Positions are in mm, behind the axis of a balance's coil magnet and above the magnet's covers.

- The part limits the swing of the weighing lever, whose thin hinges would otherwise bend too far when the balance is off or overloaded.
- The lever's aluminium tail, 4 wide and 1.5 thick, runs from 8 to 30.5 behind, its middle 8.75 up. Allow it 0.3 up and down, and no contact at the sides.
- Two M3 screws enter the covers 16.45 behind, 9.5 to each side. Shim rings on them, about 0.5 thick, set the height.
- A coil leg 6 wide reaches 13.3 behind, with thin leads just behind it. Keep clear of both.
- A fixed sensor fork starts 24 behind. A circuit board lies 14 up, from 21 behind.
- Worst push: a 2 kg bottle and the pan put 20.6 N on a 7 mm arm, and the tail meets the stop at 105 mm, so 1.4 N.
- It should not draw flux from the magnet. 3,000 a year.

One closed window round the tail sets both limits in a single cut, so their distance can't change in assembly. It is 2.1 mm high for a 1.5 mm tail, which gives 0.3 mm each way, and 5 mm wide, which leaves 0.5 mm at each side.

The part is an angle of 1 mm stainless 304, laser-cut and folded once. This steel needs no plating and takes hardly any flux.

The upright stands 21.5 to 22.5 mm behind the axis, 1.5 mm in front of the sensor fork, and ends 1 mm below the circuit board. The foot lies on the shims. Changing them moves the whole window until the working lever stands in its middle.

A notch 11 mm wide in the foot's front edge clears the coil's leg and leads. The foot is 28 mm wide, with two 3.2 mm holes. The push of 1.4 N acts about 5.5 mm behind the screws, so the foot sees 1.4 × 5.5 / (10.6 × 1² / 6) = 4 MPa across the holes and the notch.

The part in build123d (millimetres):

```python
"""Travel stop. The magnet's axis stands at y = 104, the covers' top lies at z = 50, and y points to the rear."""

from math import cos, radians, sin, tan
from build123d import *

SHEET = 1
SHELF = 26
ARM_T = 1.5
ARM_Z = 58
TAIL_W = 4
MAGNET_Y = 104
YOKE_H = 21
COVER_T = 3
YOKE_HOLES = [(s * 19 * sin(radians(30)), t * 19 * cos(radians(30))) for s in (-1, 1) for t in (-1, 1)]
COVER_TOP = SHELF + YOKE_H + COVER_T
STOP_Y = 125.5
STOP_GAP = 0.3


def rect(x0, x1, y0, y1):
    return [(x0, y0), (x1, y0), (x1, y1), (x0, y1)]


def stack(*levels):
    """A ruled loft through (outline, z) levels."""
    return Solid.make_loft([Wire.make_polygon([(x, y, z) for x, y in outline]) for outline, z in levels], ruled=True)


def grown(outline, by):
    """An anticlockwise outline with each side moved outward."""
    normals = [Vector(b[1] - a[1], a[0] - b[0]).normalized() for a, b in zip(outline, outline[1:] + outline[:1])]
    moves = [(m + n) * (by / (1 + m.dot(n))) for m, n in zip(normals[-1:] + normals, normals)]
    return [(x + m.X, y + m.Y) for (x, y), m in zip(outline, moves)]


def prism(outline, z0, z1, draft=0):
    """An outline drawn at z0 and carried to z1, narrowing by the draft."""
    return stack((outline, z0), (grown(outline, -abs(z1 - z0) * tan(radians(draft))), z1))


def pin(at, d, z0, z1, draft=0):
    """A round boss or hole, d across at z0, narrowing by the draft toward z1."""
    plane, h = Plane((*at, z0), z_dir=(0, 0, 1 if z1 > z0 else -1)), abs(z1 - z0)
    return Solid.make_cone(d / 2, d / 2 - h * tan(radians(draft)), h, plane) if draft else Solid.make_cylinder(d / 2, h, plane)


def sheet_section(line, thickness, radius):
    """The section of a sheet that lies to the right of the line, which is rounded by the radius."""
    with BuildSketch() as section:
        with BuildLine():
            FilletPolyline(*line, radius=radius)
            offset(amount=thickness, side=Side.RIGHT)
        make_face()
    return section.sketch


STOP_W, STOP_FOOT, STOP_TOP, STOP_NOTCH = 14, 116.5, 63, (5.5, 120.5)
SHIM = 0.5  # chosen so that the powered lever stands in the middle of the window
STOP_LOW = COVER_TOP + SHIM
STOP_WINDOW = (TAIL_W + 1, ARM_T + 2 * STOP_GAP)

with BuildPart() as stop:
    with BuildSketch(Plane.YZ):
        add(sheet_section([(STOP_Y + SHEET, STOP_TOP), (STOP_Y + SHEET, STOP_LOW), (STOP_FOOT, STOP_LOW)], SHEET, 2 * SHEET))
    extrude(amount=STOP_W, both=True)
    with Locations((0, STOP_Y, ARM_Z + ARM_T / 2)):
        Box(STOP_WINDOW[0], 4, STOP_WINDOW[1], mode=Mode.SUBTRACT)
    add(prism(rect(-STOP_NOTCH[0], STOP_NOTCH[0], STOP_FOOT, STOP_NOTCH[1]), STOP_LOW, STOP_LOW + SHEET), mode=Mode.SUBTRACT)
    add([pin((x, MAGNET_Y + y), 3.2, STOP_LOW, STOP_LOW + SHEET) for x, y in YOKE_HOLES if y > 0], mode=Mode.SUBTRACT)

result = stop.part
```
